A robot's cabinet is closed on top by two lids that meet at the arm's foot. Design the rear one, which technicians remove to reach the electrics while the arm stays in place. Origin at the cabinet's middle, x right, y aft, mm.

- The lids meet at y = −282. The round foot stands at (0, −282) and is 142 mm across at this height.
- The cabinet's outside, which the lid should match, is R2900 about (∓2587, 0), R100 about (±195.5, 316), R80 about (±150, 348), and flat at y = 428, joined by tangents.
- It rests on a rim 26 mm wide and on two cross ribs, also 26 mm wide, at y = ±140.
- M4 threads in the rim: (±288, ±263) and (±300, 0).
- A 4 kg carton is set down anywhere on it. The surface is wiped daily.
- 200 a year.

A half-round cut-out lets the lid come away aft without touching the arm. I make it 158 mm in diameter, which leaves about 8 mm round the foot. The front edge stops 0.15 mm short of the meeting line, so the lids do not bind.

The weakest place is beside the foot, where the lid runs 129 mm past the front rib. If the carton's 39 N all sat on that edge, on a strip 130 mm wide, 2 mm sheet would see 39 × 129 over 130 × 2² / 6, about 58 MPa. DC01 steel carries that easily, so no folds or stiffeners are needed and the lid is a flat laser blank, powder-coated for wiping.

Six 4.5 mm holes take the M4 screws. A 35 mm hole near the tail takes a finger for lifting. A 12 mm lead hole lies behind the foot.

The finger hole lies right above the 48 V terminal rail. Left open, it would let water from a wet cloth or a dropped screw fall onto live terminals, so I close it with a push-in blanking plug for a 35 mm hole in 2 mm sheet, with a soft lip that seals on the lid. The plug is pulled out only to lift the lid, after the screws are out and put away. It would catch on the rim as the lid slides in, so it goes back in as soon as the lid lies in place, before the screws. The lead hole and the gap round the foot lie over the arm's mounting plate instead.

The part in CadQuery (millimetres):

```python
"""Rear lid."""

import math
import cadquery as cq

CLEAR = {2.5: 2.9, 3: 3.4, 4: 4.5, 5: 5.5, 6: 6.6, 8: 9}  # ISO 273 clearance holes
NOSE_Y, NOSE_R = 467, 500
HALF_WIDTH, SIDE_R = 313, 2900
CORNER_X, CORNER_Y, CORNER_R = 195.5, 316, 100
TAIL_X, TAIL_Y, TAIL_R = 150, 428, 80
LID_T = 2
LID_SPLIT = 0.3
LID_SCREWS = [(0, -455), *[(side * x, y) for side in (1, -1) for x, y in ((283, -310), (288, -263), (300, 0), (288, 263))]]
FOOT_HOLE, LEAD_HOLE, FINGER_HOLE = 158, (12, -188), (35, 367)  # diameter, y; a push-in plug closes the finger hole
ARM_Y = -282


def polar(centre, r, angle):
    return centre[0] + r * math.cos(math.radians(angle)), centre[1] + r * math.sin(math.radians(angle))


def plan_arcs():
    """(centre, radius, from, to) of each arc of the plan, anticlockwise from the nose; a tangent joins each to the next."""
    right = [(0, NOSE_R - NOSE_Y, NOSE_R), (CORNER_X, -CORNER_Y, CORNER_R), (HALF_WIDTH - SIDE_R, 0, SIDE_R), (CORNER_X, CORNER_Y, CORNER_R), (TAIL_X, TAIL_Y - TAIL_R, TAIL_R)]
    arcs = right + [(-x, y, r) for x, y, r in right[:0:-1]]
    normals = [math.degrees(math.atan2(b[1] - a[1], b[0] - a[0]) - math.acos((a[2] - b[2]) / math.dist(a[:2], b[:2]))) for a, b in zip(arcs, arcs[1:] + arcs[:1])]
    return [((x, y), r, start, start + (end - start) % 360) for (x, y, r), start, end in zip(arcs, normals[-1:] + normals, normals)]


def plan():
    arcs = plan_arcs()
    centre, r, start, _ = arcs[0]
    outline = cq.Workplane("XY").moveTo(*polar(centre, r, start))
    for (centre, r, start, end), after in zip(arcs, arcs[1:] + arcs[:1]):
        outline = outline.threePointArc(polar(centre, r, (start + end) / 2), polar(centre, r, end))
        outline = outline.lineTo(*polar(after[0], after[1], end))
    return outline.close()


holes = [LEAD_HOLE, FINGER_HOLE]

part = plan().extrude(LID_T)
for d, y in ((FOOT_HOLE, ARM_Y), *holes):
    part = part.pushPoints([(0, y)]).circle(d / 2).cutBlind(LID_T)
part = part.pushPoints(LID_SCREWS).circle(CLEAR[4] / 2).cutBlind(LID_T)

# The front lid's side of the split
front = (
    cq.Workplane("XY")
    .box(2 * NOSE_R, NOSE_R, LID_T, centered=(True, False, False))
    .translate((0, ARM_Y + LID_SPLIT / 2 - NOSE_R, 0))
)

result = part.cut(front)
```
